- Wheel centre for a light toy vehicle: it joins a soft tyre to a thin axle. 400,000 a year.
- Datum: the wheel's outer face, on the axle's axis; depths run inward.
- Axle: 2 mm round steel wire that ends 2.5 mm deep. Its last 6 mm are knurled to 2.1 mm over the crests. The end must not be touchable.
- Bush beside the wheel: its face is 10.25 mm deep and 5 mm wide or less. It stands still while the wheel turns, and the wheel may run against it.
- Tyre: 27.5 x 9.5 mm. The free bores of its beads are 17.3 mm outside and 16.9 mm inside, to be stretched by 0.5 mm. Between 0.9 and 1.9 mm deep it has a groove of 19.6 mm diameter, crossed by four tongues 2 mm wide. Its outer opening is 18.4 mm.
- Loads: 12.5 N down on the wheel, 3.4 mN m of torque.

Two grips matter here: wire to hub and hub to tyre. For the wire, a boss that ends 10 mm deep has a bore of 1.97 mm, into which the 2.1 mm knurl bites. The bore is blind and stops 2.5 mm behind the face, so no wire end shows. The boss is 4.4 mm wide at its end, about 1.2 mm of wall round the wire, and stops 0.25 mm short of the bush.

For the tyre, the rim is 17.8 mm and tapers to 17.4 mm, which stretches both beads by 0.5 mm. A 19.6 mm flange fills the tyre's groove and keeps it from walking off. Four notches in the flange take the tongues, so torque does not rely on friction.

ABS is stiff enough and takes the press fit. The mould parts behind the flange and needs no slide, because rim, boss and bore all open inward. The disc is 1.2 mm thick, sunk 0.7 mm, with eight windows that save material and make the turning visible.

The part in FreeCAD (millimetres):

```python
"""Hub."""

import math

import FreeCAD as App
import Part
from FreeCAD import Vector

LEAD_IN = 0.3
TYRE_W = 9.5
AXLE_D = 2
AXLE_SHORT_OF_FACE = 2.5
AXLE_GRIP = 0.03
LIP_D, LIP_T = 18.4, 0.9
RIM_D, RIM_TAPER = 17.8, 0.2  # under the tyre
FLANGE_D, FLANGE_KEYS, FLANGE_KEY_W = 19.6, 4, 2  # a notched ring holds the tyre on and drives it
DISC_SINK, DISC_T = 0.7, 1.2
SPOKES = 8
WINDOW_R, WINDOW_TIP_R, WINDOW_W = 7.6, 5.1, 4.4
STUD_R, STUD_D = 3.6, 1
CAP_D, HUB_BOSS_D, HUB_BOSS_L = 2.6, 4.4, 10


def turned(*points):
    """A profile (radius, z) revolved about z."""
    corners = [Vector(r, 0, z) for r, z in points]
    face = Part.Face(Part.makePolygon(corners + corners[:1]))
    return face.revolve(Vector(0, 0, 0), Vector(0, 0, 1), 360)


def polar(shape, count, start_angle=0):
    """Copies of the shape, evenly spaced about z."""
    return [shape.rotated(Vector(0, 0, 0), Vector(0, 0, 1), start_angle + i * 360 / count) for i in range(count)]


def hole(d, mouth, floor):
    """A round hole from its mouth to its floor, with a lead-in."""
    lead = math.copysign(LEAD_IN, floor - mouth)
    return turned((0, mouth), (d / 2 + LEAD_IN, mouth), (d / 2, mouth + lead), (d / 2, floor), (0, floor))


FLANGE_Z = -DISC_SINK - DISC_T  # the back of the hub's disc and of its flange


def hub_windows():
    half = WINDOW_W / 2
    edge = math.sqrt(WINDOW_R**2 - half**2)
    low, high = Vector(edge, -half, FLANGE_Z), Vector(edge, half, FLANGE_Z)
    arc = Part.Arc(low, Vector(WINDOW_R, 0, FLANGE_Z), high).toShape()
    sides = Part.makePolygon([high, Vector(WINDOW_TIP_R, 0, FLANGE_Z), low])
    window = Part.Face(Part.Wire([arc] + sides.Edges)).extrude(Vector(0, 0, DISC_T))
    window = window.makeFillet(1.5, [e for e in window.Edges if e.CenterOfMass.x < WINDOW_TIP_R + 0.01])
    window = window.makeFillet(0.25, [e for e in window.Edges if abs(e.CenterOfMass.y) > half - 0.01])
    return polar(window, SPOKES)


def flange_keys():
    """The notches of the hub's flange, which the tyre fills."""
    x0, x1 = LIP_D / 2 + 0.05, FLANGE_D / 2 + 0.5
    key = Part.makeBox(x1 - x0, FLANGE_KEY_W, -FLANGE_Z - LIP_T, Vector(x0, -FLANGE_KEY_W / 2, FLANGE_Z))
    return polar(key, FLANGE_KEYS, 180 / FLANGE_KEYS)


def make_hub():
    """Outer face at z = 0; the boss points to -z."""
    rim, inner = RIM_D / 2, WINDOW_R + 0.1
    face = [(0, -DISC_SINK), (inner + 0.3, -DISC_SINK), (inner + 0.6, 0), (LIP_D / 2, 0), (LIP_D / 2, -LIP_T), (FLANGE_D / 2, -LIP_T), (FLANGE_D / 2, FLANGE_Z)]
    seat = [(rim, FLANGE_Z), (rim - RIM_TAPER, LEAD_IN - TYRE_W), (rim - RIM_TAPER - LEAD_IN / 2, -TYRE_W)]
    hollow = [(inner, -TYRE_W), (WINDOW_R, FLANGE_Z), (HUB_BOSS_D / 2 + 0.15, FLANGE_Z), (HUB_BOSS_D / 2, -HUB_BOSS_L), (0, -HUB_BOSS_L)]
    hub = turned(*face, *seat, *hollow)
    hub = hub.cut(flange_keys())

    cap = Part.makeCylinder(CAP_D / 2, DISC_SINK, Vector(0, 0, -DISC_SINK))
    cap = cap.makeFillet(0.5, [e for e in cap.Edges if e.CenterOfMass.z > -0.01])
    hub = hub.fuse(cap).removeSplitter()

    hub = hub.cut(hub_windows())
    stud = Part.makeCylinder(STUD_D / 2, DISC_T, Vector(STUD_R, 0, FLANGE_Z))
    hub = hub.cut(polar(stud, SPOKES, 180 / SPOKES))
    hub = hub.cut(hole(AXLE_D - AXLE_GRIP, -HUB_BOSS_L, -AXLE_SHORT_OF_FACE))
    return hub.removeSplitter()


result = make_hub()
Part.show(result)
```
